- Holds the pilot's camera of a racing quadcopter and lets it tilt from level to at least 30° up, with a positive stop at each end.
- Datum: the tilt axis, with the camera level.
- It hangs on a fixed lug, 8 mm wide along the axis and 4.4 mm from front to back, which ends 2.2 mm below the axis. The bracket's flat underside is 2.7 mm above the axis and reaches 3.9 mm forward and back.
- On one side an M2 screw clamps it to the lug. On the other it turns on a shoulder 2.5 mm in diameter and 2.5 mm long.
- The lens has an M12 thread. A holder, 14 mm across, bears from behind and a lock ring, 15.5 mm across, from the front.
- Side walls stand 14 mm from the middle, the floor 29.8 mm below the axis.
- Camera and lens weigh about 10 g; turns reach 6 g.
- 2,000 a year.

Ring, pivot ears and stops are one piece, so the lens can't shift against its stops. Aluminium 6061 is milled from the front and from the back, then drilled and given its stops on edge; 2,000 a year don't repay a casting tool.

The ring is 20 mm across and 4 mm thick. Its 12.1 mm bore passes the lens thread, and holder and lock ring clamp on its two faces. The lens axis lies 11.5 mm below the pivot. That leaves room for a slot that clears the lug's corners as they swing. Only 1.05 mm remains between slot and bore, the thinnest place.

Two 2 mm ears stand 8.1 mm apart, 0.1 over the lug. One has a 2.2 mm hole for the clamping screw, the other 2.53 mm for the shoulder. The ears' rear heels touch the bracket when the lens is level. A flat cut at 35° meets it at full tilt.

CAD program (CadQuery, mm):

```python
"""Lens ring. The origin is on the tilt axis; with the camera level, y points up and z forward along the line of sight."""

from math import cos, radians, sin
import cadquery as cq

M2_CLEAR = 2.2
PIVOT_DROP = 5.2
TILT_RANGE = (0, 35)
BRACKET_T = 2.5
LUG_W, LUG_L, EAR_T, EAR_PLAY, EAR_REACH, EAR_HEEL = 8, 4.4, 2, 0.1, 4, 3.5  # one ear lies on the lug and is clamped, the other has the play
SHOULDER_D = 2.5
SHOULDER_PLAY = 0.03
LENS_DROP, LENS_RING_D, LENS_RING_T, LENS_RING_BORE = 11.5, 20, 4, 12.1


def polar(radius, angle):
    return radius * cos(radians(angle)), radius * sin(radians(angle))


def ear_stops():
    """The top of an ear as (y, z): its heel meets the bracket when the lens looks level, its flat at full tilt."""
    top, full = PIVOT_DROP - BRACKET_T, radians(TILT_RANGE[1])
    return [(top, -EAR_HEEL), polar(top, TILT_RANGE[1]), ((top - EAR_REACH * sin(full)) / cos(full), EAR_REACH)]


gap, ear_top, half = LUG_W + EAR_PLAY, PIVOT_DROP - BRACKET_T, LENS_RING_T / 2

neck = (
    cq.Workplane("XY", origin=(0, -LENS_DROP, 0))
    .box(gap + 2 * EAR_T, LENS_DROP + ear_top, LENS_RING_T, centered=(True, False, True))
)
bore = cq.Workplane("XY", origin=(0, -LENS_DROP, 0)).circle(LENS_RING_BORE / 2).extrude(half, both=True)
slot = cq.Workplane("XY").box(gap, 2 * LUG_L, LENS_RING_T).edges("|Z").fillet(1.25)
ears = (
    cq.Workplane("XY", origin=(0, 0, -EAR_HEEL))
    .pushPoints([(s * (gap + EAR_T) / 2, 0) for s in (-1, 1)])
    .box(EAR_T, 2 * ear_top, EAR_HEEL + EAR_REACH, centered=(True, True, False))
)
stops = cq.Workplane("YZ").polyline([*ear_stops(), (ear_top, EAR_REACH)]).close().extrude(gap, both=True)
screw = cq.Workplane("YZ").circle(M2_CLEAR / 2).extrude(gap, both=True)
shoulder = cq.Workplane("YZ").circle((SHOULDER_D + SHOULDER_PLAY) / 2).extrude(-gap)

ring = (
    cq.Workplane("XY", origin=(0, -LENS_DROP, 0))
    .circle(LENS_RING_D / 2)
    .extrude(half, both=True)
    .union(neck)
    .cut(bore)
    .cut(slot)
    .union(ears)
    .cut(stops)
    .cut(screw)
    .cut(shoulder)
)

result = ring
```
